Needed: the right half of a toy robot's see-through hand, 20,000 a year.

Datum: roll axis, x from the elbow, z to the right of the middle plane.
- Left half: 2.2 mm screws from its side at (161.5, ±23.5), meeting at z = −9, and (108, ±17.5), at z = 0.
- Forearm: 34.4 mm collar at x = 89.1 to 91.5, then a 46.4 mm bore to x = 115. A 3.5 mm stop lug reaches in to 20.5 mm radius.
- Clutch cup, 18.7 mm across, ending at x = 92.2, with eight 42° ridges to 10.2 mm radius. Two wires pass it.
- Gearmotor face at x = 145, axis y = 0.9, z = 8.7, with a 9 mm pilot 1.5 mm long. Its pinion, pressed onto the shaft, spans x = 147.1 to 153.6.
- Rack under the pinion, 8 mm wide from x = 147.3, its plate's upper face at z = −2.2. Teeth push the pinion away with 20 N.
- Four 4 mm link pivots at (173, ±20.5) and (170.5, ±31). Links reach z = 12.2.

The rack's teeth try to lift the pinion out of mesh, so this half is built round the gearmotor's seat. A 1.3 mm bulkhead just ahead of the gearmotor's face has a round seat for the pilot, open towards the parting so that the unit can be laid in. A second rib at x = 154.1 stands about 0.4 mm beyond the pinion and keeps it on its shaft. Two fingers reach past the middle plane to 0.2 mm above the rack's plate and hold it down. With the jaws more than about 31 mm apart, the plate has moved out from under the finger at y = 9, and the one at y = −9 holds it alone.

At the rear, a 46 mm body and a 34 mm neck run in the forearm, with a 40 mm flange behind the collar. The flange carries a lug for the wrist stop. The neck's bulkhead has half of the notched bore for the clutch, and a slot beside it for the wires.

The palm is 14.5 mm deep with 1.8 mm walls, which leaves 0.5 mm beside the links. Their pivots turn in 4.2 mm holes, lengthened by small outside bosses. Moulded polycarbonate gives the clear, tough shell, and its screw bosses take the threads directly.

CAD program (CadQuery, mm):

```python
"""Hand right."""

import math
import cadquery as cq

WALL = 1.8
DRAFT = 0.8
PLAY = 0.2
RIB = 1.3
SMALL = dict(pilot=1.75, boss=4.6)
SPIGOT = 0.8  # a boss enters its cup so far
HAND_R, HAND_REAR, PALM_REAR, DOME_END = 23, 92, 153, 189
NECK_R, NECK_BORE, NECK_X, NECK_FLANGE_R, NECK_FLANGE_T = 17, 15.2, 86.6, 20, 2
BULKHEAD_X, WRIST_BORE, WRIST_NOTCH_TO, WRIST_NOTCHES, WRIST_LIFT, WRIST_FLANK = 90.2, 9.5, 92.7, 8, 0.7, 42
WRIST_LUG_R, WRIST_LUG_W, HAND_WIRES = 22.6, 3.5, (-15, -11.5)
PALM_Z, PALM_FRONT, PALM_CORNER, PALM_HEEL = 14.5, 192, (170, 36.7), 25
PALM_BRIDGE, SLOT_X, DOME_LIP = 6.4, 164, 0.7
HAND_NOTCH = (124, 132, 21.3, 6.3)
INNER_PIVOT, LINK_OFFSET = (173, 20.5), (-2.5, 10.5)
HAND_SCREWS, HAND_JOINT = [(161.5, 23.5), (161.5, -23.5)], 9
SLEEVE_SCREWS = [(108, 17.5), (108, -17.5)]  # inside the forearm's mouth; they keep the halves shut against the thrust of the rack's teeth
GRIP_DRIVE = (145, 0.9, 8.7)
LINK_PIN = 4
SEGMENT_Z = 2
RACK_X = 147.3
RACK_T = 2.4
RACK_GUIDE_END = 6.5
GEAR_W = 6.5
GEAR_GAP = 2.3
CLOSER = 0.12  # modules by which each pinion stands closer to its wheel, since the bearings' play lets them part under load
BOX_MODULE = 0.5
BOX_PINION = 8
BOX_WHEEL = 31
LAST_MODULE, BOX_OUTPUT = 0.6, 30
BOX_L = 20
WHEEL_ROOM = 9.7
MOTOR_X, SECOND_PIN_ANGLE = 19.2, -30
BOX_SCREWS = [(2, 11.8), (1.2, -11.9)]
PILOT_D = 9


def polar(radius, angle, centre=(0, 0)):
    return centre[0] + radius * math.cos(math.radians(angle)), centre[1] + radius * math.sin(math.radians(angle))


def bearing(a, b):
    return math.degrees(math.atan2(b[1] - a[1], b[0] - a[0]))


def included(a, b, opposite):
    """The angle between sides a and b of a triangle."""
    return math.degrees(math.acos((a * a + b * b - opposite * opposite) / (2 * a * b)))


def centres(module, *counts):
    return module * (sum(counts) / 2 - CLOSER)


STAGE, LAST_STAGE = centres(BOX_MODULE, BOX_PINION, BOX_WHEEL), centres(LAST_MODULE, BOX_PINION, BOX_OUTPUT)
MOTOR_AT = (MOTOR_X, 0)
SECOND_PIN = polar(LAST_STAGE, SECOND_PIN_ANGLE)  # its wheels pass clear of the motor's pinion
FIRST_PIN = polar(STAGE, bearing(MOTOR_AT, SECOND_PIN) - included(STAGE, math.dist(MOTOR_AT, SECOND_PIN), STAGE), MOTOR_AT)
BOX_CIRCLES = [(0, 0, 11), (*FIRST_PIN, WHEEL_ROOM), (*SECOND_PIN, WHEEL_ROOM), (*MOTOR_AT, 4.3), *((*at, 2.5) for at in BOX_SCREWS)]
OUTER_PIVOT = (INNER_PIVOT[0] + LINK_OFFSET[0], INNER_PIVOT[1] + LINK_OFFSET[1])
RACK_BACK = -SEGMENT_Z - PLAY - RACK_T


def belt(circles, start, end, grow=0):
    """A prism along x, within the taut outline round circles (y, z, r)."""
    circles = [(x, y, r + grow) for x, y, r in circles]
    turns = [2 * math.pi * k / 1440 + 0.001 for k in range(1440)]
    outermost = [max(circles, key=lambda c: c[0] * math.cos(t) + c[1] * math.sin(t) + c[2]) for t in turns]
    ring = [c for c, before in zip(outermost, outermost[-1:] + outermost) if c != before]
    ways = [bearing(a, b) - math.degrees(math.acos((a[2] - b[2]) / math.dist(a[:2], b[:2]))) for a, b in zip(ring, ring[1:] + ring[:1])]
    sketch = cq.Workplane("YZ", origin=(start, 0, 0)).moveTo(*polar(ring[0][2], ways[-1], ring[0]))
    for k, (a, b) in enumerate(zip(ring, ring[1:] + ring[:1])):
        middle = ways[k - 1] + (ways[k] - ways[k - 1]) % 360 / 2
        sketch = sketch.threePointArc(polar(a[2], middle, a), polar(a[2], ways[k], a)).lineTo(*polar(b[2], ways[k], b))
    return sketch.close().extrude(end - start)


def drafted(x0, x1, y0, y1, start, end, draft=DRAFT):
    """A block that has these sizes at start and narrows towards end."""
    return (
        cq.Workplane("XY", origin=((x0 + x1) / 2, (y0 + y1) / 2, start))
        .rect(x1 - x0, y1 - y0)
        .extrude(end - start, taper=draft)
    )


def lean(depth, draft=DRAFT):
    return abs(depth) * math.tan(math.radians(draft))


def rib(x0, x1, y0, y1, root, tip, draft=0.6):
    """A rib or pocket that has these sizes at its tip and widens towards its root."""
    more = lean(tip - root, draft)
    return drafted(x0 - more, x1 + more, y0 - more, y1 + more, root, tip, draft)


def post(places, d, root, tip, draft=0.6):
    """Round bosses or recesses of diameter d at the tip, which widen towards the root."""
    cone = cq.Solid.makeCone(
        d / 2 + lean(tip - root, draft), d / 2, abs(tip - root),
        cq.Vector(0, 0, 0), cq.Vector(0, 0, 1 if tip > root else -1),
    )
    return cq.Workplane("XY", origin=(0, 0, root)).pushPoints(places).eachpoint(lambda loc: cone.moved(loc), True)


def rod(radius, x0, x1):
    """A cylinder along x, with the seam below the parting."""
    return cq.Workplane(cq.Plane((x0, 0, 0), (0, 0, -1), (1, 0, 0))).circle(radius).extrude(x1 - x0)


def cradle(circles, start, end):
    """In a room: the way of a gearmotor that lies along x."""
    return belt(circles + [(y + math.copysign(0.8, y), z - 50, r) for y, z, r in circles], start, end, 0.1)


HAND_HEIGHT = 25
GRIP_CIRCLES = [(GRIP_DRIVE[1] + y, GRIP_DRIVE[2] - x, r) for x, y, r in BOX_CIRCLES]


def hand_body(inset=0):
    palm = (
        cq.Workplane("XY")
        .moveTo(*PALM_CORNER)
        .lineTo(PALM_REAR, PALM_HEEL)
        .lineTo(PALM_REAR, -PALM_HEEL)
        .lineTo(PALM_CORNER[0], -PALM_CORNER[1])
        .threePointArc((PALM_FRONT, 0), PALM_CORNER)
        .close()
    )
    if inset:
        palm = palm.offset2D(-inset, "intersection")
    slope = (HAND_R - PALM_Z) / (DOME_END - 3 - PALM_REAR)
    end = DOME_END - inset
    lip = [(PALM_REAR + 2, HAND_R - 1.5 * slope), (PALM_REAR + 0.8, HAND_R + DOME_LIP), (PALM_REAR - 0.8, HAND_R + DOME_LIP), (PALM_REAR - 1, HAND_R)] if not inset else [(PALM_REAR + 0.5, HAND_R - inset)]
    points = [(NECK_X, 0), (end, 0), (end, HAND_R - inset - slope * (end - PALM_REAR - 0.5)), *lip, (NECK_X, HAND_R - inset)]
    return (
        cq.Workplane("XZ")
        .polyline([(x, -radius) for x, radius in points])
        .close()
        .revolve(360, (0, 0, 0), (1, 0, 0))
        .intersect(drafted(HAND_REAR + inset, 200, -30, 30, 0, HAND_HEIGHT))
        .union(palm.extrude(PALM_Z - inset, taper=DRAFT))
    )


def hand_neck():
    sleeve = (
        cq.Workplane("YZ", origin=(NECK_X + 1, 0, 0))
        .moveTo(NECK_R, 0)
        .threePointArc((0, NECK_R), (-NECK_R, 0))
        .close()
        .extrude(HAND_REAR - NECK_X)
    )
    return (
        rod(NECK_FLANGE_R, NECK_X - 1, HAND_REAR)
        .intersect(drafted(NECK_X, NECK_X + NECK_FLANGE_T, -30, 30, 0, HAND_HEIGHT, 0.55))
        .union(sleeve)
    )


def neck_room():
    """The neck's bore, the notched bore of its bulkhead for the clutch, and the wires' way past it."""
    through = HAND_REAR + WALL + 1
    room = (
        rod(NECK_BORE, NECK_X - 1, through)
        .intersect(drafted(NECK_X - 2, BULKHEAD_X, -HAND_R, HAND_R, 0, HAND_HEIGHT, 0.55))
        .union(rod(WRIST_BORE, NECK_X, through))
    )
    point, depth = WRIST_BORE + WRIST_LIFT, 2 * WRIST_LIFT
    half = depth / math.tan(math.radians(WRIST_FLANK))
    notch = (
        cq.Workplane("YZ", origin=(NECK_X, 0, 0))
        .polyline([(point, -0.1), (point, 0.1), (point - depth, half + 0.1), (point - depth, -half - 0.1)])
        .close()
        .extrude(WRIST_NOTCH_TO - NECK_X)
    )
    for k in range(WRIST_NOTCHES):
        room = room.union(notch.rotate((0, 0, 0), (1, 0, 0), 360 / WRIST_NOTCHES * k))
    return room.union(drafted(NECK_X, through, *HAND_WIRES, 0, 2))


def link_slots():
    points = [(SLOT_X, 45), (SLOT_X, 28.5), (178, PALM_BRIDGE), (198, PALM_BRIDGE), (198, 45)]
    slot = cq.Workplane("XY").polyline(points).close().extrude(PALM_Z - WALL, taper=DRAFT)
    return slot.union(slot.mirror("XZ"))


PALM_PIVOTS = [(x, side * y) for x, y in (INNER_PIVOT, OUTER_PIVOT) for side in (1, -1)]


def pilot_seat(start, end):
    """A round seat for the pilot of the gripper's gearmotor, which opens towards the parting."""
    y, z = GRIP_DRIVE[1:]
    return belt([(y, z, PILOT_D / 2), *((y + side * lean(2 * z, 2), -z, PILOT_D / 2) for side in (1, -1))], start, end)


face = GRIP_DRIVE[0]
front = face + GEAR_GAP + GEAR_W + 0.3
ribs = (
    rib(face - 12, face - 12 + RIB, -HAND_R, HAND_R, HAND_HEIGHT, 0)
    .cut(cradle(GRIP_CIRCLES, face - 14, face - 8))
    .union(rib(face - BOX_L - 0.3 - RIB, face - BOX_L - 0.3, -HAND_R, HAND_R, HAND_HEIGHT, GRIP_DRIVE[2] + 4))
    # its seat for the gearmotor's pilot keeps the pinion in the rack
    .union(rib(face + 0.3, face + 0.3 + RIB, -HAND_R, HAND_R, HAND_HEIGHT, 0))
    .cut(pilot_seat(face - 1, face + 3))
    # this rib keeps the pinion on, and is the far guide of the rack's bar
    .union(rib(front, front + RIB, -2, RACK_GUIDE_END, HAND_HEIGHT, 0))
    .union(rib(front + 0.5, front + 8, RACK_GUIDE_END - 0.3 - RIB, RACK_GUIDE_END - 0.3, HAND_HEIGHT, SEGMENT_Z + 0.5))
)
room = (
    hand_body(WALL)
    .cut(ribs)
    .cut(post(HAND_SCREWS + SLEEVE_SCREWS, SMALL["boss"], HAND_HEIGHT, 0))
)
half = (
    hand_body()
    .union(hand_neck())
    .union(post(PALM_PIVOTS, LINK_PIN + 2.6, PALM_Z - 1, PALM_Z + 0.8, draft=5))
    .cut(room)
    .cut(neck_room())
    .cut(link_slots())
    .cut(cq.Workplane("XY").pushPoints(PALM_PIVOTS).circle((LINK_PIN + PLAY) / 2).extrude(HAND_HEIGHT))
)

# spigots and pilots
for places, joint, depth in ((HAND_SCREWS, HAND_JOINT, 18), (SLEEVE_SCREWS, 0, 11)):
    mouth, end = -joint - SPIGOT, depth - joint
    half = half.union(post(places, SMALL["boss"] - 0.02 - 2 * lean(mouth, 0.6), 0, mouth))
    half = half.cut(post(places, SMALL["pilot"] - 2 * lean(end - mouth, 0.55), mouth, end, 0.55))

half = half.union(
    drafted(NECK_X + 0.22, NECK_X + NECK_FLANGE_T - 0.22, -WRIST_LUG_W / 2, WRIST_LUG_W / 2, NECK_FLANGE_R - 1, WRIST_LUG_R)
).cut(drafted(*HAND_NOTCH[:3], HAND_R + 2, HAND_NOTCH[3] + 5, HAND_NOTCH[3]))
for y in (-9, 9):  # fingers that keep the rack down
    half = half.union(
        rib(face + 1, RACK_X + 2.3, y - 0.7, y + 0.7, math.sqrt((HAND_R - 1) ** 2 - 10 ** 2), PLAY + RACK_BACK + RACK_T)
    )

result = half
```
